- Middle piece of a shaft coupling between a gear motor and the rotor of a high-voltage capacitor.
- On each side is a metal hub of 22 mm diameter with a 6 mm bore. The hub faces are 16 mm apart. Across each face runs a dog 5 mm wide and 3 mm high, and the two dogs stand at right angles.
- The shafts may be 1 mm out of line and 1.5 degrees askew.
- Torque 0.7 N m, 1.4 N m at stall; half a turn to and fro, with little backlash.
- The rotor carries up to 5 kV peak at 13.56 MHz; the motor is earthed.
- Warm air, about 70 °C. 60 a year.

Crossed dogs call for a sliding disc with a slot in each end. As it slides along both dogs it takes up the offset with little load on the bearings.

The disc is 22 mm across, like the hubs, and 15.4 mm long, which leaves 0.3 mm at each face for the tilt. The slots are 3 mm deep and 5.05 mm wide; 0.05 mm is enough to slide and gives only about 0.26 degrees of backlash at each end.

At stall, 1.4 N m on a 7 mm arm puts 100 N on each half of a dog, over about 22 mm². That is under 5 MPa.

The disc has no centre bore, so 9.4 mm of solid plastic separates the slots at 5 kV. PEEK has low RF loss and stays stiff when warm. Rod is faced to length, and the slots are milled.

The part in build123d (millimetres):

```python
"""Insulating coupling. It slides on the dogs of both hubs, and keeps the rotor's RF from the motor."""

from build123d import *

COUPLING_D = 22
COUPLING_L = 38
HUB_L = 11
DOG_W, DOG_H, DOG_ANGLE, DOG_PLAY, COUPLING_FLOAT = 5, 3, 45, 0.05, 0.3
SLIDER_L = COUPLING_L - 2 * (HUB_L + COUPLING_FLOAT)


def raised(sketch, z0, z1, on=Plane.XY, mode=Mode.ADD):
    extrude(on.offset(z0) * sketch, amount=z1 - z0, dir=on.z_dir, mode=mode)


def boss(d, z0, z1, at=((0, 0),), on=Plane.XY, mode=Mode.ADD):
    with BuildSketch(mode=Mode.PRIVATE) as outline:
        with Locations(*at):
            Circle(d / 2)
    raised(outline.sketch, z0, z1, on, mode)


with BuildPart() as slider:
    boss(COUPLING_D, 0, SLIDER_L)
    for z, angle in ((0, DOG_ANGLE), (SLIDER_L - DOG_H, -DOG_ANGLE)):
        with BuildSketch(Plane.XY.offset(z)):
            Rectangle(DOG_W + DOG_PLAY, 2 * COUPLING_D, rotation=angle)
        extrude(amount=DOG_H, mode=Mode.SUBTRACT)

result = slider.part
```
